Design the middle piece of a humanoid's ankle, which lets the foot pitch from -40° to 45° and roll 30° each way. Take the pitch axis, running sideways, as datum. The shin's fork is 13.1 mm wide inside, its roof is 15 mm above the axis, and above the roof its front face lies 7 mm ahead of the axis. The roll axis runs fore and aft, 11 mm below. The foot's ears there are 20.1 mm apart, and the floor between them is 21 mm below the datum. The front ear is 17 mm wide and its top lies 4 mm below the datum; whatever reaches out over it must clear it at full roll. Both pins are 6 mm. With both ankle rods pulling at their peak, the joint carries 5 kN. When power is off, the piece must also stop the limp foot at -40° against the shin's front face. Forty are needed a year.

Two crossing pins only 11 mm apart decide everything. I give both axes flanged composite bushes in 8 mm bores, which leaves 3 mm of metal between the bores. The flanges, 1 mm thick, serve as thrust washers: 11 mm of body plus two flanges fills the 13.1 mm fork with 0.1 mm of play, and 18 mm does the same between the foot's ears.

Less the rounding at their flanges, the pitch bushes bear over about 10 mm, so 5 kN makes 5000 / (6 × 10) = 83 MPa. The roll bushes have about 14 mm and 60 MPa.

The stop is a horn on the front, milled in one with the body. Its flat is set at 40°, so it meets the shin's face squarely above the fork's roof. I mill the piece from 7075, from four sides. The thinnest wall, beside the roll bore, is 1.5 mm.

The part in FreeCAD (millimetres):

```python
"""Ankle cross. Origin: the pitch axis."""

import math
import FreeCAD as App
import Part
from FreeCAD import Vector

CROSS = 11
FLOAT = 0.02
LEAD = 0.3  # lead-in chamfer
OUT = Vector(1, 0, 0)
BACK = Vector(0, 1, 0)


def outline(x, *corners):
    """A face at x through corners (y, z) or (y, z, fillet radius)."""
    points, arcs = [Vector(x, c[0], c[1]) for c in corners], []
    for k, corner in enumerate(corners):
        p, r = points[k], corner[2] if len(corner) > 2 else 0
        a = (points[k - 1] - p).normalize()
        b = (points[(k + 1) % len(points)] - p).normalize()
        half = a.getAngle(b) / 2
        run = r / math.tan(half)
        middle = p + (a + b).normalize() * (r / math.sin(half) - r) if r else p
        arcs.append((p + a * run, middle, p + b * run))
    edges = []
    for (a, m, b), (c, _, _) in zip(arcs, arcs[1:] + arcs[:1]):
        if (a - b).Length > 1e-6:
            edges.append(Part.Arc(a, m, b).toShape())
        if (b - c).Length > 1e-6:
            edges.append(Part.LineSegment(b, c).toShape())
    return Part.Face(Part.Wire(edges))


ANKLE_STOP = -40
PIN_D = 6
CROSS_X = 5.5
CROSS_Y = 9
FORK_ROOF = 15
SHIN_Y = 7


def swung(angle, *corners):
    """Corners (u, v, fillet radius) that are turned about the origin."""
    turn = App.Rotation(Vector(0, 0, 1), angle)
    turned = [(turn.multVec(Vector(u, v, 0)), r) for u, v, r in corners]
    return [(p.x, p.y, r) for p, r in turned]


face = -SHIN_Y - FLOAT
horn = swung(-ANKLE_STOP, (face, FORK_ROOF - 2, 3.1), (face, FORK_ROOF + 4.5, 0))
bottom = -CROSS - 6.5
profile = outline(-CROSS_X, (CROSS_Y, bottom), (CROSS_Y, -3, 6), (5, 7.5, 6), *horn, (-22, 7, 2), (-21, 0.3, 2), (-CROSS_Y, 0.3, 1.6), (-CROSS_Y, bottom))
cross = profile.extrude(OUT * (2 * CROSS_X))

# round the two long bottom edges
long_edges = [e for e in cross.Edges if abs(e.CenterOfMass.z - bottom) < 0.01 and abs(e.CenterOfMass.x) > 1]
cross = cross.makeFillet(CROSS_X - 0.5, long_edges)

# bush bores, with a lead-in at each end
bore_r = (PIN_D + 2) / 2
for centre, way, half in ((Vector(0, 0, 0), OUT, CROSS_X), (Vector(0, 0, -CROSS), BACK, CROSS_Y)):
    cross = cross.cut(Part.makeCylinder(bore_r, 2 * half, centre - way * half, way))
    for side in (1, -1):
        seat = centre + way * (side * half)
        cross = cross.cut(Part.makeCone(bore_r + LEAD, bore_r, LEAD, seat, way * -side))

result = cross.removeSplitter()
Part.show(result)
```
